In a spring-applied brake, three distance pieces stand between the magnet's pole face and a fixed plate, each clamped by an M4 screw, and 6,000 a year are needed. Counted from the pole face, they must leave room for 0.2 mm of air, a 7.5 mm armature and a 5.5 mm friction disc. The armature has 8 mm holes, slides on the pieces each time the brake works, and leans on each with about 50 N; the magnet's flux should cross the air gap and not take a short cut through them.

The length sets the brake's air gap, so it is the size that matters: 0.2 + 7.5 + 5.5 = 13.2 mm, turned with both ends square. The drawing must hold it to ±0.02 mm, a tenth of the gap. The medium general tolerance of ISO 2768 is ±0.2 mm at this length: a short piece could leave no gap at all, and the brake would not release.

Ordinary steel would lead flux past the gap and could hold the armature to one side. Stainless 303 is practically non-magnetic, needs no plating that would wear off under the sliding armature, and turns well.

The outside is 7.8 mm. That gives 0.2 mm of play in the armature's holes, enough for it to slide freely on three pieces at once. The bore is 4.2 mm, close round the M4 screw, so that the piece stays centred on it and keeps as much end face as possible under the clamping force. Edges are broken by only 0.2 mm for the same reason.

The model, in FreeCAD:

```python
"""Brake spacer."""

import FreeCAD as App
import Part
from FreeCAD import Vector

AIR_GAP = 0.2
ARMATURE_T = 7.5
DISC_T = 5.5
SPACER_D = 8
SPACER_BORE = 4.2
SPACER_EDGE = 0.2
SPACER_PLAY = 0.2
SPACER_L = AIR_GAP + ARMATURE_T + DISC_T


def section(points):
    """The half section of a round piece, corners as (diameter, z)."""
    corners = [Vector(d / 2, 0, z) for d, z in points]
    return Part.Face(Part.makePolygon(corners + corners[:1]))


def ring(outer, inner, z0, z1, edge=0.0):
    """The half section of a plain ring, with its edges broken."""
    if not edge:
        return [(inner, z0), (outer, z0), (outer, z1), (inner, z1)]
    return [(inner, z0 + edge), (inner + 2 * edge, z0), (outer - 2 * edge, z0), (outer, z0 + edge),
            (outer, z1 - edge), (outer - 2 * edge, z1), (inner + 2 * edge, z1), (inner, z1 - edge)]


points = ring(SPACER_D - SPACER_PLAY, SPACER_BORE, 0, SPACER_L, SPACER_EDGE)

result = section(points).revolve(Vector(0, 0, 0), Vector(0, 0, 1), 360)
Part.show(result)
```
